A footplate for ankle therapy swings between two bearings; one is driven, and this part holds the idle one at the end of a length-adjusting bar.

From the bearing's axis:
- a plastic bush, 22.08 mm outside and 20 long, is pressed in on the axis, with a 0.8 mm flange on the outer side;
- a moving link runs 11 mm inward of the bar's centre line;
- the 13 mm bar comes from behind on the axis's height, ends 15 mm short of the axis, and is tapped M5 from below, right through, at 23 and 37 mm;
- an 18 mm rail, with the flange of its bush, ends 44 mm behind the axis, in line with the bar. With the bar pushed in, this part meets it. Hands slide along here, so any step should stay under 1 mm.

Load: 75 N in any direction, no torque. Wiped with disinfectant. The yearly need is 200.

With only 75 N to carry, the part can be slim: a ring round the bush and a tail round the bar, milled from aluminium 6061-T6.

The ring is 27 mm across and 20 wide, the bush's length, which leaves a 2.5 mm wall and 1 mm to the link. The tail is round, 19 mm across and 30 long, so it carries on the line of the 18 mm rail with a step of 0.5 mm. Radii of 8 mm lead from the ring into the neck.

The bar's socket is 13.05 mm and 29 deep, and stops 4 mm short of the bush. Two M5 x 16 set screws are driven from below, through the bar and against the top of the socket, and their ends in 5.5 mm holes in the tail keep the bar in. From the top of the socket to the underside of the tail is 6.5 + 9.5 = 16 mm, so they end level with the round tail, to about 0.5 mm. Screws with heads would need a flat under the tail, and a hand would feel them: button heads are 2.75 mm high, and on a flat 8 mm below the bar's centre they would stand 1.75 mm out from the rail's line. The flat itself would be a step of 1 mm, which just misses the aim.

A plain neck would miss it by more. It is 20 mm square, and if it met the round tail squarely, 14 mm behind the axis, its corners would stand 4.6 mm out from the tail, in the way of a hand. So a 45 degree cone leads from the tail's 19 mm out to the neck's corners; it leaves over 2 mm of wall round the bush.

The socket is chamfered at the mouth, so the bar starts straight. The flanged bush goes in from the outer side, so its seat has a 0.5 mm chamfer there.

The model, in CadQuery:

```python
"""Eye. The origin is on the bearing's axis, in the middle of the width; x looks away from the bar, y down and z outward."""

import cadquery as cq

CLEAR = {2: 2.4, 3: 3.4, 4: 4.5, 5: 5.5, 6: 6.6, 8: 9}  # clearance holes
LEAD_IN = 0.5
RAIL_X = (-256, 44)
ANKLE_X = 90
SLIDE_D = 13
SLIDE_IN = 29
GUIDE_FLANGE_T = 2
EYE_W, EYE_D, EYE_TAIL, EYE_SCREWS = 20, 27, ANKLE_X - RAIL_X[1] - GUIDE_FLANGE_T, (-23, -37)
EYE_ROUND, EYE_ROUND_D = 30, 19  # the tail carries on the rail's line
BUSH_D = 22

EYE_SOCKET = SLIDE_D + 0.05
EYE_HOLES = [(0, x) for x in EYE_SCREWS]  # for the ends of the set screws


def eye_room():
    """The room that the eye may take: round along the tail, then a 45 degree cone out past the neck's corners."""
    r, neck = EYE_ROUND_D / 2, EYE_ROUND - EYE_TAIL
    half = [(-EYE_TAIL, 0), (-EYE_TAIL, r), (neck, r), (EYE_D, r + EYE_D - neck), (EYE_D, 0)]
    return cq.Workplane("XZ").polyline(half).close().revolve(360, (0, 0), (1, 0))


def eye_blank(tail):
    return (
        cq.Workplane("XY")
        .cylinder(EYE_W, EYE_D / 2)
        .union(cq.Workplane("XY").box(tail, EYE_W, EYE_W).translate((-tail / 2, 0, 0)))
        .edges("|Z")
        .filter(lambda e: -EYE_D / 2 < e.Center().x < 0)
        .fillet(8)
    )


eye = eye_blank(EYE_TAIL).intersect(eye_room())

# the bush's seat, from the outer side, where the bush goes in, and the slide's socket
eye = (
    eye.faces(">Z")
    .workplane(origin=(0, 0, 0))
    .cskHole(BUSH_D, BUSH_D + 2 * LEAD_IN, 90, EYE_W)
)
eye = (
    eye.faces("<X")
    .workplane(origin=(0, 0, 0))
    .cskHole(EYE_SOCKET, EYE_SOCKET + 2 * LEAD_IN, 90, SLIDE_IN)
)

eye = (
    eye.copyWorkplane(cq.Workplane("ZX", origin=(0, EYE_W / 2, 0)))
    .pushPoints(EYE_HOLES)
    .hole(CLEAR[5], EYE_W / 2)
)

result = eye
```
